- Takes air pressure, up to 0.8 MPa, in a 32 mm bore and pushes a yoke. Each yoke end has one. Datum: the yoke's end face.
- Yoke: socket 20 mm across and 35 mm deep; end face 24 mm across outside; a 4 mm cross pin 23 mm inside. Guide rings on the yoke centre it in the bore within about 0.15 mm.
- Piston seal: U-cup, 32 by 24 by 3.25 mm.
- Cushion seal: 10 by 15 by 4 mm, which must float. A 10 mm spigot on the cylinder's cover passes it and enters 27 mm past the piston's face.
- When air returns through the spigot, it must reach the whole face at once.
- During assembly a plastic belt is threaded out of the yoke over the top of this part. It stays there: it closes a slit in the top of the bore above the head, and slopes down into the yoke over the shank. 34 mm inside the yoke's end face, the middle of its underside is 9.8 mm above the axis.
- 2,400 a year.

Nearly every surface is round, so the piston is turned from 6061-T6 bar; seal groove, head and shank share one chucking.

The head, 31 mm across and 16 mm long, clears the bore by 0.5 mm, so the guide rings touch first. Its back pushes on the yoke's end face, and the pin only holds the parts together. The shank is 19.96 mm across and 34 mm long.

The spigot's bore is 11 mm wide and 29 mm deep, 2 mm more than the spigot needs, and ends 6 mm before the pin hole.

The cushion seal has a 4.8 mm groove, so it can move 0.8 mm. Incoming air lifts it and leaves through four 3 mm holes to the face. Without them the air would first push on the spigot's 79 mm² alone, 39 N at 0.5 MPa.

A ramp, 12 mm long, on top of the shank's end leads the belt's end out. It also keeps the shank off the belt in service: without it the shank, 9.98 mm above the axis just behind its 0.8 mm end chamfer, would reach 0.1 mm into the belt, whose underside is at 9.88 mm there.

The part in FreeCAD (millimetres):

```python
"""Piston. Its head's back lies on y = 0 and its face looks along +y."""

import math
import FreeCAD as App
import Part
from FreeCAD import Vector

LEAD_IN = 0.8
YOKE_L = 140
YOKE_BORE = 20
PIN_Y = 47
PIN_D = 4
PISTON_D, PISTON_HEAD, PISTON_SHANK, PISTON_PLAY = 31, 16, 34, 0.04
SEAL_D, SEAL_W, SEAL_AT = 24, 3.5, 5.5  # groove of the piston seal, from the piston's face
CUSHION_D, CUSHION_W, CUSHION_AT, CUSHION_MOUTH = 16, 4.8, 2, 12.5  # groove in which the cushion seal floats
BYPASS_D, BYPASS_CIRCLE, BYPASS_DEPTH, BYPASS_COUNT = 3, 17.5, 4.5, 4  # lead the incoming air from behind that seal to the piston's face
CUSHION_BORE, CUSHION_DEPTH = 11, 29
RAMP_L, RAMP_DROP = 12, 3
BYPASSES = [Vector(BYPASS_CIRCLE / 2 * math.cos(a), PISTON_HEAD, BYPASS_CIRCLE / 2 * math.sin(a)) for a in (2 * math.pi * (k + 0.5) / BYPASS_COUNT for k in range(BYPASS_COUNT))]


def polygon_face(points):
    """A face through corner points."""
    return Part.Face(Part.makePolygon(points + points[:1]))


head, shank, face = PISTON_D / 2, (YOKE_BORE - PISTON_PLAY) / 2, PISTON_HEAD
seal, cushion = face - SEAL_AT, face - CUSHION_AT
profile = [(0, -PISTON_SHANK), (shank - LEAD_IN, -PISTON_SHANK), (shank, LEAD_IN - PISTON_SHANK), (shank, 0), (head - 0.5, 0), (head, 0.5),
           (head, seal - SEAL_W), (SEAL_D / 2, seal - SEAL_W), (SEAL_D / 2, seal), (head, seal), (head, face - 1), (head - 1, face),
           (CUSHION_MOUTH / 2 + 0.5, face), (CUSHION_MOUTH / 2, face - 0.5), (CUSHION_MOUTH / 2, cushion), (CUSHION_D / 2, cushion), (CUSHION_D / 2, cushion - CUSHION_W), (CUSHION_BORE / 2, cushion - CUSHION_W),
           (CUSHION_BORE / 2, face - CUSHION_DEPTH), (0, face - CUSHION_DEPTH - 2)]
piston = polygon_face([Vector(r, y, 0) for r, y in profile]).revolve(Vector(0, 0, 0), Vector(0, 1, 0), 360)

for at in BYPASSES:
    piston = piston.cut(Part.makeCylinder(BYPASS_D / 2, BYPASS_DEPTH, at, Vector(0, -1, 0)))

# A ramp that leads the belt's end out as it is threaded, and the hole for the spring pin
ramp = polygon_face([
    Vector(-YOKE_BORE, -PISTON_SHANK, YOKE_BORE / 2 - RAMP_DROP),
    Vector(-YOKE_BORE, RAMP_L - PISTON_SHANK, YOKE_BORE / 2),
    Vector(-YOKE_BORE, -PISTON_SHANK, YOKE_BORE / 2),
]).extrude(Vector(2 * YOKE_BORE, 0, 0))
piston = piston.cut(ramp)
pin_hole = Part.makeCylinder(PIN_D / 2, YOKE_BORE, Vector(YOKE_BORE / 2, PIN_Y - YOKE_L / 2, 0), Vector(-1, 0, 0))
piston = piston.cut(pin_hole)

result = piston.removeSplitter()
Part.show(result)
```
